A plate carriage is pulled by a toothed belt, and this part fastens the belt to it. The same part must trip the carriage's home sensor.

Datum: the belt's centreline on the carriage's flat top; x across the belt, y along it, z up. The belt is 6 mm wide and 1.3 mm thick over its teeth, and lies teeth up in a groove 7 mm wide and 1.0 mm deep. The carriage has M3 threads at x ±7, y 0.

At home, the sensor's slot covers x 8 to 15, y -27.5 to -18.5 and z -1.2 to 3.8. It is open at y -18.5. A wall stands at x 15.

The drive needs 10 N and can pull 33 N before the motor stalls. Yearly need: 300.

Clamp and sensor flag lie at the same height, so one flat piece can do both. It is laser-cut from 2 mm aluminium 5052 and deburred.

The belt stands 0.3 mm proud of its groove. The plate is screwed down until it lands on the carriage, so the squeeze is always 0.3 mm, however hard the screws are tightened. It covers 12 mm of belt. The grip on the teeth has to be pull-tested against the 33 N.

The screws sit 7 mm to each side, clear of the groove.

A tail 8.5 mm wide runs to y -26. At home it stands 7.5 mm deep in the sensor's slot, 1.5 mm short of its end. In height it has 1.2 mm below and 1.8 mm above. Its outer edge, at x 13.5, passes the wall with 1.5 mm to spare.

CAD program (OpenSCAD, mm):

```openscad
// Belt clamp. The brief's datum lies at x 81.5, y 0, z -2 here; the axes run the same way.

$fn = 96;

eps = 0.01;
clear_3 = 3.4;  // clearance hole for an M3 screw
sheet_t = 2;
travel_x = 156;
belt_z = 44;
belt_r = 5.7;
nest_at = [74.5, -94.5, 40];
belt_pinch = 0.3;  // the clamp lands on the carriage with the teeth of the belt squeezed this much
belt_local = [travel_x - nest_at[0], 0, belt_z - belt_r - belt_pinch - nest_at[2]];
clamp_screws = [for (s = [-7, 7]) belt_local + [s, 0, sheet_t]];
corner_r = 1;


// Holes that go down from each point.
module holes(points, d, deep) {
    for (p = points)
        translate(p - [0, 0, deep + eps])
            cylinder(d = d, h = deep + 2 * eps);
}


// Rounds the outer and inner corners of a profile.
module rounded(r) {
    offset(r = r) offset(delta = -r)
        offset(r = -r) offset(delta = r)
            children();
}


module clamp() {
    difference() {
        translate(belt_local)
            linear_extrude(height = sheet_t)
                rounded(corner_r)
                    polygon([[-11, -6], [5, -6], [5, -26], [13.5, -26], [13.5, 6], [-11, 6]]);
        holes(clamp_screws, clear_3, sheet_t);
    }
}


clamp();
```
